Four of these join the upper shelf of a folding cart to its posts, so we need 2,000 a year. The shelf is lowered on by hand and must find post tips that may lean 3.7 mm.

Take the shelf's underside as z = 0, on the post's axis. The post's end is 31.7 mm across and must come to rest at z = 40, carrying about 180 N in a jolt. Pushes on the cart put up to 35 N·m of bending into the joint, and it should feel tight.

The floor is 2.5 mm thick with a 43.5 mm hole, and a 2.5 mm plate lies on top. Both have four M4 clearance holes on a 54 mm circle.

An index plunger, M10 × 1 with a 4 mm thread, locks the post from the side. Its pin meets a hole in the post at z = 23, on the same side as one of the four M4 holes, and its seat must be 20.1 mm from the axis. Outdoor use.

A round part with one accurate bore is lathe work, so I turn it from 6061-T6 bar, then spot-face, drill and tap it, and anodise it.

The bore is 31.9 mm, 0.2 mm over the post, and guides it for 39 mm. Below that the mouth opens to 40.4 mm and catches a tip 4.3 mm off centre, more than the 3.7 mm it may lean. A 3 mm cap closes the bore at z = 40 and takes the weight.

The 66 × 6 mm flange sits under the floor, so the shelf's weight presses onto it. The screws come from above into tapped holes 1.5 diameters deep. If one screw resists 35 N·m across the 54 mm circle, it pulls about 650 N, or 74 MPa in an M4.

The body is 43 mm across. A 16 mm spot-face puts the plunger's seat at 20.1 mm and leaves 4.15 mm of wall for its 4 mm thread.

CAD program (CadQuery, mm):

```python
"""Socket. z = 0 lies under the tray. The bell mouth finds the post."""

import cadquery as cq

HEIGHT = 980
WALL = 73
SHELF = HEIGHT - WALL
T = 2.5
PIVOT_Z = 212
POST_L = 735
SPIGOT_D = 31.7
SPIGOT_PLAY = 0.2
CATCH_Z = POST_L - 17
FLANGE_D, FLANGE_T, SOCKET_PCD = 66, 6, 54
SOCKET_D, SOCKET_BORE, SOCKET_MOUTH, SOCKET_CAP = 43, SPIGOT_D + SPIGOT_PLAY, (40.4, 7), 3
SOCKET_DEPTH, SOCKET_CATCH = PIVOT_Z + POST_L - SHELF, PIVOT_Z + CATCH_Z - SHELF
CATCH_M, CATCH_THREAD, CATCH_SEAT, CATCH_SPOT = 10, 4, 20.1, 16  # an index plunger, M10 x 1, locks each socket to its post

SOCKET_TOP = SOCKET_DEPTH + SOCKET_CAP
SOCKET_OUTSIDE = [(SOCKET_D / 2 - 1, SOCKET_TOP), (SOCKET_D / 2, SOCKET_TOP - 1), (SOCKET_D / 2, 0), (FLANGE_D / 2, 0),
                  (FLANGE_D / 2, 1 - FLANGE_T), (FLANGE_D / 2 - 1, -FLANGE_T)]
SOCKET_INSIDE = [(SOCKET_MOUTH[0] / 2, -FLANGE_T), (SOCKET_BORE / 2, SOCKET_MOUTH[1] - FLANGE_T), (SOCKET_BORE / 2, SOCKET_DEPTH)]

socket = (
    cq.Workplane("XZ")
    .polyline([(0, SOCKET_TOP), *SOCKET_OUTSIDE, *SOCKET_INSIDE, (0, SOCKET_DEPTH)])
    .close()
    .revolve(360, (0, 0, 0), (0, 1, 0))
)
socket = (
    socket.copyWorkplane(cq.Workplane("XY"))
    .polarArray(SOCKET_PCD / 2, 0, 360, 4)
    .hole(4)  # M4
)
socket = (
    socket.copyWorkplane(cq.Workplane("ZX", origin=(0, CATCH_SEAT + T, SOCKET_CATCH)))
    .pushPoints([(0, 0)])
    .cboreHole(CATCH_M, CATCH_SPOT, T, T + 2 * CATCH_THREAD)  # M10 x 1
)

result = socket
```
